We need a lid for the column of the sheet loader. The column's head is 380 mm wide and 440 mm deep outside, with 12 mm side plates to fasten to. Inside it, two roller chains run over sprockets 50 mm to each side of the centreline, on an axis 280 mm behind the column's front. They want oil now and then, preferably without taking the lid off.

The lid also holds up the top end of a pleated cover that closes the column's front. That cover weighs 1.5 kg, is 352 mm wide, and its end frame reaches from 17 mm in front of the column to 38 mm behind its front face. There's no other load. Expect grinding dust from above. Sixty a year.

Dust and a light pleated cover are all that this lid has to deal with, so a flat 3 mm sheet of S235, cut by laser, is enough. It measures 457 x 384 mm. That is 17 mm over the column's front, to reach the whole end frame of the pleated cover, and 2 mm over each side.

Four 5.5 mm holes stand over the middle of the 12 mm side plates, 184 mm from the centreline. Two more, 120 mm out near the front edge, take the screws that hold the pleated cover.

For oiling there is a 20 mm hole on the centreline, 270 mm behind the column's front. It lies between the two sprockets, so an oil can's spout reaches both chains, and a snap-in plug closes it.

The part in CadQuery (millimetres):

```python
"""Top plate. x counts from a line 225 mm in front of the column's front, y from the centreline; the underside lies on z = 0."""

import cadquery as cq

SIDES = (-1, 1)
CLEAR = {4: 4.5, 5: 5.5, 6: 6.6, 8: 9, 10: 11, 12: 13.5, 16: 17.5, 20: 21}
COL_BACK = 665
COL_HALF = 190
HEAD_PLATE = 12
TOP_T = 3
OIL_HOLE, OIL_HOLE_D = (495, 0), 20  # between the drive sprockets
TOP_SCREWS = [(x, s * (COL_HALF - HEAD_PLATE / 2)) for x in (260, 630) for s in SIDES]
BELLOWS_X = (208, 263)
BELLOWS_SCREW_Y = 120
BELLOWS_TOP_SCREWS = [(sum(BELLOWS_X) / 2, s * BELLOWS_SCREW_Y) for s in SIDES]

plate = (
    cq.Workplane("XY")
    .moveTo((BELLOWS_X[0] + COL_BACK) / 2, 0)
    .rect(COL_BACK - BELLOWS_X[0], 2 * (COL_HALF + 2))
    .extrude(TOP_T)
)
screw_holes = (
    cq.Workplane("XY")
    .pushPoints(TOP_SCREWS + BELLOWS_TOP_SCREWS)
    .circle(CLEAR[5] / 2)
    .extrude(TOP_T)
)
oil_hole = cq.Workplane("XY").pushPoints([OIL_HOLE]).circle(OIL_HOLE_D / 2).extrude(TOP_T)

result = plate.cut(screw_holes).cut(oil_hole)
```
